Air leaves a robot cleaner's dust bin through its rear wall and has to reach a blower that lies flat behind it, with its eye underneath. Design the duct between them.

Datum: floor under the drive axle; y forward, z up, mm.
- Bin outlet: 64 x 17, corners R3, centred at y -63.1, z 31, in a wall that leans 4 degrees, foot forward. A foam frame 3 thick seals it, squeezed to 2.1.
- Blower eye: 27.6 across, centred at y -105. Its foam ring, 30 inside and 40 outside, needs a flat seat at z 42.5. A collar of 29.6 reaches down to z 41.5.
- Support: two rails at x ±16, y -105 to -113, tops at z 24. Stops behind at y -126.1, and beside it at x ±26.4, y -109 to -111.

With the bin out, a child can reach into the duct, and the impeller may be turning. It must be out of reach. 60,000 a year.

The duct turns the air from a wide, low slot up into a round eye, and guards the impeller. It is a hollow ABS moulding. The main core leaves through the mouth and a slide from above forms the eye, so there is no joint to leak.

The mouth matches the outlet and is cut to the same 4 degree lean, 2.1 mm off the bin, so the foam is squeezed evenly. Toward the back the sides draw in and the floor rises, which also gives the core its draft. The top is flat for the blower's foam ring, and a 30 mm recess takes the collar.

Four bars lengthwise and one across span the eye. They are 1.4 mm wide and leave slots of 4.6 to 4.8 mm, too narrow for a child's finger. Their tops lie 0.3 mm below the collar. They cost some flow, so they are no wider than that.

The model, in FreeCAD:

```python
"""Fan duct. Bars across the eye keep fingers from the impeller while the bin is out."""

import math
import FreeCAD as App
import Part
from FreeCAD import Vector

BIN = ((-72, -66, 18), (72, -66, 18), (72, 32, 8), (-72, 32, 8))
BIN_TOP = 73
BIN_LEAN = 4
PORT_W, PORT_H, PORT_WALL, SEAL = 64, 17, 3, 2.1
OUTLET_Z = 31
FAN_AT = (0, -105)
FAN_Z = 44.6
FAN_EYE = 30
DUCT_TOP, DUCT_BACK, DUCT_FOOT = FAN_Z - SEAL, -126, 24
GUARD_BARS, GUARD_BAR, GUARD_TOP = (-9, -3, 3, 9), 1.4, DUCT_TOP - 1.3  # finger guard under the fan's eye, with slots of 4.6 to 4.8


def polar(r, angle, about=(0, 0)):
    return about[0] + r * math.cos(math.radians(angle)), about[1] + r * math.sin(math.radians(angle))


def span(x0, x1, z0, z1, r, y):
    """A rounded rectangle in x and z, standing at y."""
    corners = (((x1 - r, z0 + r), -90), ((x1 - r, z1 - r), 0), ((x0 + r, z1 - r), 90), ((x0 + r, z0 + r), 180))
    arcs = []
    for centre, start in corners:
        points = [polar(r, start + turn, centre) for turn in (0, 45, 90)]
        arcs.append([Vector(x, y, z) for x, z in points])
    edges = []
    for i, arc in enumerate(arcs):
        edges.append(Part.Arc(*arc).toShape())
        edges.append(Part.LineSegment(arc[2], arcs[(i + 1) % 4][0]).toShape())
    return Part.Wire(edges)


def hole(at, d, start, end):
    return Part.makeCylinder(d / 2, end - start, Vector(at[0], at[1], start))


def behind_port():
    """All that lies on the bin's side of a seal's seat."""
    y = BIN[0][1] + (BIN_TOP - OUTLET_Z) * math.tan(math.radians(BIN_LEAN))
    block = Part.makeBox(120, 80, 30 + SEAL, Vector(-60, -40, -30))
    # on the bin's leaning wall: z points out of the bin
    block.Placement = App.Placement(Vector(0, y, OUTLET_Z), App.Rotation(Vector(1, 0, 0), 90 + BIN_LEAN))
    return block


def duct_body(grow):
    """Flat on top, where the fan seals; the floor rises and the sides draw in toward the back."""
    low, high = OUTLET_Z - PORT_H / 2, OUTLET_Z + PORT_H / 2
    mouth = span(-PORT_W / 2 - grow, PORT_W / 2 + grow, low - grow, high + grow, 3 + grow, -62)
    thin = 2.2 * bool(grow)
    back = span(-21 - thin, 21 + thin, DUCT_FOOT + 4.6 - thin, high + grow - 0.7 * (not grow), 3 + grow, DUCT_BACK + 2.2 - thin)
    return Part.makeLoft([mouth, back], True, True)


def bar(w, h, at):
    return Part.makeBox(w, h, 10, Vector(at[0] - w / 2, at[1] - h / 2, DUCT_TOP - 7))


bars = [bar(GUARD_BAR, 2 * FAN_EYE, (x, FAN_AT[1])) for x in GUARD_BARS] + [bar(2 * FAN_EYE, GUARD_BAR, FAN_AT)]
slots = hole(FAN_AT, FAN_EYE - 1, DUCT_TOP - 4.5, DUCT_TOP).cut(bars)

part = duct_body(PORT_WALL)
part = part.cut(duct_body(0))
part = part.cut(behind_port())
part = part.cut(hole(FAN_AT, FAN_EYE, GUARD_TOP, DUCT_TOP + 1))
part = part.cut(slots.Solids)

result = part
Part.show(result)
```
